On the side of a robot's shoulder a loop of cables moves as the arm swings, and this piece closes that space against dust and knocks while continuing the painted, crowned surface of the cast shoulder. Taking the arm's swing axis and the robot's middle plane as datum, the shoulder offers a flat seat 100 mm out, with M4 threads at (-44.5, -52), (72, -50), (45, 38) and (-45, 38) mm, to the rear and up; its surface rounds over the top at a radius of about 65 mm, bulges to 121 mm out at the axis and goes on below a line 80 mm under it. The cables swing out to 113 mm, and 400 sets of the shoulder are built a year.

The surface is curved both ways, so bent sheet cannot follow it. A tray cast in A356 can, and it takes the same paint as the shoulder. For 400 a year a sand pattern is enough.

The wall is 3.5 mm. At the crest its inside lies 117.5 mm out, 4.5 mm clear of the cables; toward the edges, where the surface falls away, less remains. The lower edge has 2° of draft on both sides to leave the sand, and so have the bosses and their webs: straight ones would tear the mould. Inside, this adds 0.7 mm of metal to each face over a depth of 20 mm.

Two faces are milled. The joint face makes the tray lie flat on its seat. The lower edge, where the shoulder's surface continues, is cast with stock and cut back to a straight seam of 0.5 mm.

Each screw has its own boss, joined to the nearest wall by a web. The heads are sunk deep, with 4 mm of metal under them, so an M4 × 12 screw still finds 8 mm of thread in the aluminium.

The front lower hole lies at (-39.5, -52) mm, 5 mm to the rear of the thread that the shoulder offers. Over that thread the screw's axis would lie only 3.3 mm inside the front surface at the head's seat, so the 8 mm counterbore would break out through the front edge and the head would show there. The 5 mm leave about 3 mm of wall beside the head. The shoulder's designer is asked to move the thread and its boss by the same 5 mm, as the screw doesn't fit otherwise. Before the part is made, the cables must be seen to pass the cover's boss at this place over the arm's whole swing.

The model, in CadQuery:

```python
"""Shoulder cover.

x = 0 is the robot's middle plane and z = 0 the underside of its base; y points to the rear, z up.
The arm's swing axis, J2, runs along x at y = -30, z = 380. The cover lies on the -x side.
"""

import math
import cadquery as cq

J2_Y, J2_Z = -30, 380
J2_AT = (J2_Y, J2_Z)
COVER_WALL = 3.5
SEAM = 0.5
COVER_DRAFT = 2
SPARE = 6  # how far a cast body runs past a machined face
CLEARANCE = 4.5  # of the M4 screws
COUNTERBORE = 8


def polar(radius, angle, centre=(0, 0)):
    return centre[0] + radius * math.cos(math.radians(angle)), centre[1] + radius * math.sin(math.radians(angle))


SHOULDER_ROWS = (
    (226, 0, 98, 9.4, -44, 44, 63.4, 63.4, 3),
    (255, 0, 98, 9.4, -44, 44, 63.4, 63.4, 3),
    (290, 0, 103, 7.5, -55, 48, 42, 43, 3),
    (315, 1, 110, 6, -68, 48, 20, 29, 3),
    (348, 6, 115.5, 4.6, -85, 43, 4, 9, 3),
    (J2_Z, 12, 117, 4, J2_Y - 65.5, J2_Y + 65.5, 1.8, 1.8, 3))


def pillow(half, crown, front, rear, bulge_front, bulge_rear, corner):
    """A section of four arcs with blended corners."""
    corners = [cq.Vector(half, front), cq.Vector(half, rear), cq.Vector(-half, rear), cq.Vector(-half, front)]
    middle = (front + rear) / 2
    crests = [cq.Vector(half + crown, middle), cq.Vector(0, rear + bulge_rear),
              cq.Vector(-half - crown, middle), cq.Vector(0, front - bulge_front)]
    sides = []
    for k in range(4):
        side = cq.Edge.makeThreePointArc(corners[k], crests[k], corners[(k + 1) % 4])
        trim = corner / side.Length()
        sides.append(cq.Edge.makeThreePointArc(side.positionAt(trim), crests[k], side.positionAt(1 - trim)))
    edges, pull = [], 0.6 * corner
    for side, after in zip(sides, sides[1:] + sides[:1]):
        start, end = side.positionAt(1), after.positionAt(0)
        edges += [side, cq.Edge.makeBezier([start, start + side.tangentAt(1) * pull, end - after.tangentAt(0) * pull, end])]
    return cq.Wire.assembleEdges(edges)


def even(rows, count):
    """Rows at even steps, on curves that pass through the given ones and never overshoot them."""
    steps = [math.hypot(b[0] - a[0], max(abs(v - u) for u, v in zip(a[4:6], b[4:6]))) for a, b in zip(rows, rows[1:])]
    rates = [[(v - u) / h for u, v in zip(a, b)] for a, b, h in zip(rows, rows[1:], steps)]
    slopes = [rates[0], *([2 * p * q / (p + q) if p * q > 0 else 0 for p, q in zip(a, b)] for a, b in zip(rates, rates[1:])), rates[-1]]
    out = []
    for i in range(count):
        s, k = i * sum(steps) / (count - 1), 0
        while k < len(steps) - 1 and s > steps[k]:
            s, k = s - steps[k], k + 1
        t, h = s / steps[k], steps[k]
        out.append([(1 + 2 * t) * (1 - t) ** 2 * a + t * (1 - t) ** 2 * h * p + t * t * (3 - 2 * t) * b + t * t * (t - 1) * h * q
                    for a, b, p, q in zip(rows[k], rows[k + 1], slopes[k], slopes[k + 1])])
    return out


def limb(rows, wall=0, count=12):
    """A loft through rows, along z. The round end is the last section, swung about the joint."""
    wires = []
    for at, tilt, half, crown, front, rear, bulge_front, bulge_rear, corner in even(rows, count):
        middle, depth = (front + rear) / 2, (rear - front) / 2 - wall
        place = cq.Location(cq.Vector(0, middle, at), cq.Vector(1, 0, 0), tilt)
        section = pillow(half - wall, crown, -depth, depth, bulge_front, bulge_rear, corner)
        wires.append(section.moved(place))
    front_side = cq.Solid.makeBox(400, 200, 20, cq.Vector(-200, -200, -10))
    front_half = cq.Face.makeFromWires(section).intersect(front_side).Faces()[0]
    round_end = cq.Workplane(obj=front_half).revolve(180, (0, 0, 0), (-1, 0, 0)).val().moved(place)
    return cq.Workplane(obj=cq.Solid.makeLoft(wires)).union(cq.Workplane(obj=round_end))


SIDE_COVER_X = -100
SIDE_COVER_Z = 300
SIDE_COVER_TOP = 500
SIDE_COVER_WIDTH = 300
SCREW_SEAT = SIDE_COVER_X - 4
SIDE_COVER_SCREWS = [(-69.5, 328), (42, 330), polar(59, 40, J2_AT), polar(59, 140, J2_AT)]  # the first keeps 3 mm of wall between its head and the front


def cover_block(x, inset, depth, taper=0):
    """The cover's outline, drawn in by inset, from x outward."""
    return (
        cq.Workplane("ZY", origin=(x, 0, (SIDE_COVER_Z + SIDE_COVER_TOP) / 2))
        .rect(SIDE_COVER_TOP - SIDE_COVER_Z - 2 * inset, SIDE_COVER_WIDTH - 2 * inset)
        .extrude(depth, taper=taper)
    )


def lugs(screws, d, a, b):
    """A boss round each screw, with a web that runs outward into the nearest wall. Both are d wide at a, and widen toward b by the draft."""
    middle_y = sum(y for y, z in screws) / len(screws)
    middle_z = sum(z for y, z in screws) / len(screws)
    wide = d + 2 * abs(b - a) * math.tan(math.radians(COVER_DRAFT))
    bosses = []
    for y, z in screws:
        turn = math.degrees(math.atan2(z - middle_z, y - middle_y))
        u, v = polar(d, turn, (y, z))
        bosses.append(
            cq.Workplane("YZ", origin=(a, u, v))
            .slot2D(2 * d + d, d, turn)
            .workplane(offset=b - a)
            .slot2D(2 * d + wide, wide, turn)
            .loft()
        )
    return bosses


blank = cover_block(SIDE_COVER_X, SEAM, 40).intersect(limb(SHOULDER_ROWS))

room = cover_block(
    SIDE_COVER_X + SPARE + 1,
    SEAM + COVER_WALL + 0.5 - (SPARE + 1) * math.tan(math.radians(COVER_DRAFT)),
    SPARE + 41,
    COVER_DRAFT,
).intersect(limb(SHOULDER_ROWS, COVER_WALL))
for lug in lugs(SIDE_COVER_SCREWS, COUNTERBORE + 5, SIDE_COVER_X + 10, SIDE_COVER_X - 50):
    room = room.cut(lug)

counterbores = (
    cq.Workplane("YZ", origin=(SCREW_SEAT, 0, 0))
    .pushPoints(SIDE_COVER_SCREWS)
    .circle(COUNTERBORE / 2)
    .extrude(-25)
)
holes = (
    cq.Workplane("YZ", origin=(SIDE_COVER_X, 0, 0))
    .pushPoints(SIDE_COVER_SCREWS)
    .circle(CLEARANCE / 2)
    .extrude(SCREW_SEAT - 0.5 - SIDE_COVER_X)
)

result = blank.cut(room).cut(counterbores).cut(holes)
```
